The cable conduit of a robot leaves the side of its turret and loops to the moving arm. A bracket must hold its clamp off the wall and guard the outer side of the conduit.

Datum: the centre of a flat pad on the wall, 36 mm long and 68 mm high.

- Two M8 threads in the pad, 20 mm above and below the datum.
- Clamp foot centred 150 mm forward and 56 mm out from the pad. It faces the wall, and the conduit heads forward and 28° outward.
- Clamp: 30 mm long, two M5 screws 62 mm apart across the conduit, which is 42 mm thick.
- Guard the conduit for at least 55 mm past the clamp.
- The conduit flexes with every stroke of the arm; the hall is dusty.
- Build 400 a year.

One bent strip does the whole job, so I laser-cut it from 6 mm S235, bend it once by 28° and powder-coat it black. The holes are drilled after bending, which keeps them round.

The first leg lies on the pad with two 9 mm holes for the M8 screws. The second runs 196 mm beyond the bend. The clamp sits 116 mm along it, which works out at 150 mm forward and 56 mm out. It hangs on the side facing the wall, so the strip itself shields the conduit.

The strip is 72 mm wide, enough for clamp screws 62 mm apart. The clamp's M5 screws reach 5 mm into its 6 mm, about six turns of thread, so no nuts are needed.

Past the clamp the strip narrows to 58 mm and runs on for 65 mm as the guard, still wider than the conduit. Four 4.5 mm holes near the bend take cable ties.

The conduit runs only 5 mm from the strip and flexes with every stroke, so it would chafe on square laser-cut edges. The guard's end and long edges are therefore rounded to 2 mm on the conduit's side. A corner-rounding cutter does this on the flat blank, ahead of the bend and the powder coat.

CAD program (build123d, mm):

```python
"""Conduit guide. The origin is the pad's centre; X points forward along the wall, and Z out from it."""

import math
from typing import NamedTuple
from build123d import *

STOCK = 3  # cutters start 1 mm more than this above a face
SLOT_ROOM = 1
PITCH = {3: 0.5, 4: 0.7, 5: 0.8, 6: 1, 8: 1.25, 10: 1.5, 12: 1.75, 16: 2, 20: 2.5}
TAP_DRILL = {3: 2.5, 4: 3.3, 5: 4.2, 6: 5, 8: 6.8, 10: 8.5, 12: 10.2, 16: 14, 20: 17.5}
CLEARANCE = {3: 3.4, 4: 4.5, 5: 5.5, 6: 6.6, 8: 9, 10: 11, 12: 13.5, 16: 17.5}
COUNTERBORE = {5: 10, 6: 11, 8: 15, 10: 18, 12: 20, 16: 26}
DRILL_POINT = 118
PAD_CORNER = 9  # left by the cutter that faces pads


def top(z, x=0, y=0):
    return Plane((x, y, z), x_dir=(1, 0, 0), z_dir=(0, 0, 1))


def spun(face, angle):
    return Plane(face.origin, x_dir=face.x_dir.rotate(Axis((0, 0, 0), face.z_dir), angle), z_dir=face.z_dir)


def moved(face, u=0, v=0, w=0):
    return Plane(face.from_local_coords((u, v, w)), x_dir=face.x_dir, z_dir=face.z_dir)


def polar(radius, angle, centre=(0, 0)):
    return centre[0] + radius * math.cos(math.radians(angle)), centre[1] + radius * math.sin(math.radians(angle))


def grid(us, vs):
    return tuple((u, v) for u in us for v in vs)


CENTRE = ((0, 0),)


def outline(*corners):
    """A flat face through corners (u, v) or (u, v, radius)."""
    with BuildSketch() as sketch:
        with BuildLine():
            Polyline([corner[:2] for corner in corners], close=True)
        make_face()
        for u, v, *radius in corners:
            if radius:
                fillet(sketch.vertices().sort_by_distance((u, v, 0))[0], radius[0])
    return sketch.sketch


def both_sides(*corners):
    """The corners and their mirror images about the u axis, as one closed outline."""
    return (*corners, *((u, -v, *radius) for u, v, *radius in reversed(corners) if v))


def polar_outline(*corners):
    """A flat face through corners (radius, angle from -x) or (radius, angle, fillet). Sides that run round the origin are arcs."""
    places = [polar(radius, 180 - angle) for radius, angle, *_ in corners]
    with BuildSketch() as sketch:
        with BuildLine():
            for k, (radius, angle, *_) in enumerate(corners):
                last_radius, sweep = corners[k - 1][0], (angle - corners[k - 1][1] + 180) % 360 - 180
                if abs(radius - last_radius) < abs(sweep):
                    ThreePointArc(places[k - 1], polar((radius + last_radius) / 2, 180 - angle + sweep / 2), places[k])
                else:
                    Line(places[k - 1], places[k])
        make_face()
        for place, (_, _, *radius) in zip(places, corners):
            if radius:
                fillet(sketch.vertices().sort_by_distance((*place, 0))[0], radius[0])
    return sketch.sketch


def prism(face, corners, depth, mode=Mode.ADD, taper=0):
    """Extrudes an outline from a face; a taper gives its sides draft."""
    with BuildPart() as body:
        extrude(face * outline(*corners), depth)
        if taper:
            draft(body.faces() - body.faces().filter_by(face), face, taper)
    add(body.part, mode=mode)


def turned(face, corners, mode=Mode.ADD):
    """Revolves an outline of (radius, height) about the normal of a face."""
    revolve(Plane(face.origin, x_dir=face.x_dir, z_dir=-face.y_dir) * outline(*corners), Axis(face.origin, face.z_dir), mode=mode)


def block(face, length, width, height, radius, mode=Mode.ADD, taper=0):
    with BuildSketch(face) as plan:
        RectangleRounded(length, width, radius)
    extrude(plan.sketch, height, taper=taper, mode=mode)


class Holes(NamedTuple):
    """Like holes in one face, whose normal points out of the metal."""
    face: Plane
    points: tuple
    drill: float
    depth: float
    through: bool = False
    thread: float = 0
    pitch: float = 0
    thread_length: float = 0
    sink: tuple = (0, 0)
    reamed: bool = False

    def profile(self):
        radius, above = self.drill / 2, STOCK + 1
        if self.through:
            radius = max(radius, self.thread / 2)
            end = [(radius, -self.depth), (0, -self.depth)]
        else:
            end = [(radius, -self.depth), (0, -self.depth - radius / math.tan(math.radians(DRILL_POINT / 2)))]
        wide, deep = (self.thread, self.thread_length) if self.thread and not self.through else self.sink
        mouth = [(wide / 2, above), (wide / 2, -deep), (radius, -deep)] if wide > self.drill else [(radius, above)]
        return [(0, above), *mouth, *end]


class Pad(NamedTuple):
    """A machined flat."""
    face: Plane
    length: float
    width: float
    above: float = STOCK + 1


class Channel(NamedTuple):
    """A milled way round the origin of a face, between two walls."""
    face: Plane
    inner: tuple
    outer: tuple
    depth: float


class Slot(NamedTuple):
    """Takes a dowel that only clocks: it fits across, and leaves room along the x of its face."""
    face: Plane
    wide: float
    depth: float


def tapped(face, points, size, length, through=False, pitch=None):
    drill, pitch = (size - pitch, pitch) if pitch else (TAP_DRILL[size], PITCH[size])
    return Holes(face, points, drill, length if through else length + 3 * pitch, through, size, pitch, length)


def clear(face, points, size, wall, sink=0):
    return Holes(face, points, CLEARANCE[size], wall, True, sink=(COUNTERBORE[size], sink) if sink else (0, 0))


def machine(features):
    """Cuts a piece's seats, pads and holes from the part in hand."""
    cutters = []
    for feature in features.values():
        with BuildPart() as cutter:
            if isinstance(feature, Pad):
                block(Plane.XY, feature.length, feature.width, feature.above, PAD_CORNER)
            elif isinstance(feature, Slot):
                with BuildSketch(top(-feature.depth)):
                    SlotCenterToCenter(2 * SLOT_ROOM, feature.wide)
                extrude(amount=feature.depth + STOCK + 1)
            elif isinstance(feature, Channel):
                extrude(polar_outline(*feature.outer) - polar_outline(*feature.inner), feature.depth, dir=(0, 0, -1))
            else:
                turned(Plane.XY, feature.profile())
        cutters += [moved(feature.face, u, v).location * cutter.solid() for u, v in (feature.points if isinstance(feature, Holes) else CENTRE)]
    add(cutters, mode=Mode.SUBTRACT)


PLATE = 6
GUIDE_SCREWS = grid((0,), (-20, 20))


class Clamp(NamedTuple):
    conduit: float
    high: float  # to the conduit's axis
    long: float
    ear: float  # to the screws
    ear_thick: float
    screw: int

    @property
    def points(self):
        return grid((-self.ear, self.ear), (0,))


MAIN_CLAMP = Clamp(42, 26, 30, 31, 11, 5)


class Bracket(NamedTuple):
    """A bent strip. It runs along u from start; a positive bend turns toward the face's normal."""
    thick: float
    radius: float  # inside the bends
    wide: float
    start: float
    legs: tuple  # straight lengths
    bends: tuple  # degrees

    def pivot(self, angle):
        """Height of a bend's axis over the underside."""
        return self.thick + self.radius if angle > 0 else -self.radius

    @property
    def faces(self):
        """The underside of each leg, at its start."""
        faces = [moved(Plane.XY, self.start)]
        for leg, angle in zip(self.legs, self.bends):
            pivot = Axis(faces[-1].from_local_coords((leg, 0, self.pivot(angle))), (0, -1, 0))
            end = moved(faces[-1], leg)
            faces.append(Plane((end.origin - pivot.position).rotate(Axis((0, 0, 0), pivot.direction), angle) + pivot.position,
                               x_dir=end.x_dir.rotate(Axis((0, 0, 0), pivot.direction), angle), z_dir=end.z_dir.rotate(Axis((0, 0, 0), pivot.direction), angle)))
        return faces


GUIDE = Bracket(PLATE, 8, 72, -13, (54, 196), (28,))
GUIDE_CLAMP_AT, GUIDE_TONGUE = 116, (132, 58)  # from where it is narrower, and how wide
GUIDE_ROUNDING = 2  # of the guard's edges on the conduit's side, which would chafe it if square


def bolted(bracket, points, size):
    """Clearance holes in a bracket's first leg."""
    return clear(top(bracket.thick), points, size, bracket.thick + 1)


def clamp_threads(bracket, clamp, at):
    return tapped(spun(moved(bracket.faces[-1], at, w=bracket.thick), 90), clamp.points, clamp.screw, bracket.thick + 1, through=True)


GUIDE_CUTS = {"screw holes": bolted(GUIDE, GUIDE_SCREWS, 8), "clamp threads": clamp_threads(GUIDE, MAIN_CLAMP, GUIDE_CLAMP_AT),
              "tie holes": clear(moved(GUIDE.faces[-1], w=GUIDE.thick), grid((15, 29), (-14, 14)), 4, GUIDE.thick + 1)}


def bent_strip(bracket):
    """Adds a bracket's legs and bends to the part in hand."""
    for face, leg, angle in zip(bracket.faces, bracket.legs, (*bracket.bends, 0)):
        prism(face, both_sides((0, bracket.wide / 2), (leg, bracket.wide / 2)), bracket.thick)
        if angle:
            edge = Plane(face.from_local_coords((leg, 0, 0)), x_dir=face.z_dir, z_dir=face.x_dir) * outline(*both_sides((0, bracket.wide / 2), (bracket.thick, bracket.wide / 2)))
            revolve(edge, Axis(face.from_local_coords((leg, 0, bracket.pivot(angle))), (0, -math.copysign(1, angle), 0)), abs(angle))


GUIDE_NOTCHES = [[(u, side * v) for u, v in ((GUIDE_TONGUE[0], GUIDE.wide), (GUIDE_TONGUE[0], GUIDE_TONGUE[1] / 2), (GUIDE.legs[-1] + 1, GUIDE_TONGUE[1] / 2), (GUIDE.legs[-1] + 1, GUIDE.wide))] for side in (-1, 1)]
bracket = GUIDE
cuts = GUIDE_CUTS
notches = GUIDE_NOTCHES

with BuildPart() as part:
    bent_strip(bracket)
    for notch in notches:
        extrude(bracket.faces[-1] * outline(*notch), bracket.thick, both=True, mode=Mode.SUBTRACT)
    # the guard's end and long edges, on the underside, where the conduit runs
    places = [(edge, bracket.faces[-1].to_local_coords(edge.center())) for edge in part.edges()]
    fillet([edge for edge, place in places if place.X > GUIDE_TONGUE[0] + 1 and abs(place.Z) < 0.1], GUIDE_ROUNDING)
    machine(cuts)

result = part.part
```
